This part is the pivot housing of a 20 mm thick steel rocker that carries a drive wheel and a castor under a mobile robot. It swings 2° each way on a 20 mm pin in two dry flanged bushes (23 mm outside, 15 mm long, flanges 1.5 mm thick), between fork cheeks 63.8 mm apart; the rocker plate's middle lies 14 mm to one side of the fork's middle. The pivot bears up to 7.9 kN vertically at the fork's middle, and the wheel, 290 mm away, adds 0.56 kN sideways in curves; 100 a year, close to a dusty floor.

Side force on the wheel tries to twist the rocker on its pin, so the bushes should stand as far apart as the fork allows. A 60 mm tube plus two 1.5 mm flanges leaves 0.8 mm of end play between the cheeks.

The bushes' middles are then 45 mm apart. The twist puts 0.56 × 290/45 = 3.6 kN on each, and with half of the 7.9 kN, at right angles to it, that makes 5.4 kN. On 20 × 15 mm this is 18 MPa, which is light for a dry bush.

The tube is turned from S235 bar, which welds readily into the rocker plate. At 38 mm outside, its wall is 7.5 mm thick and gives the weld solid metal. Welding still draws the bore, so the 23 mm is reamed afterwards. Chamfers of 0.8 mm at both ends lead the bushes in. It is zinc plated with the rocker, its bore masked.

The part in CadQuery (millimetres):

```python
"""Bush tube."""

import cadquery as cq

TUBE_D = 38
TUBE_L = 60
BUSH_D = 23


def make_bush_tube():
    """It holds a rocker's two dry bushes."""
    return (
        cq.Workplane("XY")
        .circle(TUBE_D / 2)
        .circle(BUSH_D / 2)
        .extrude(TUBE_L)
        .faces("<Z or >Z")
        .edges()
        .chamfer(0.8)
    )


result = make_bush_tube()
```
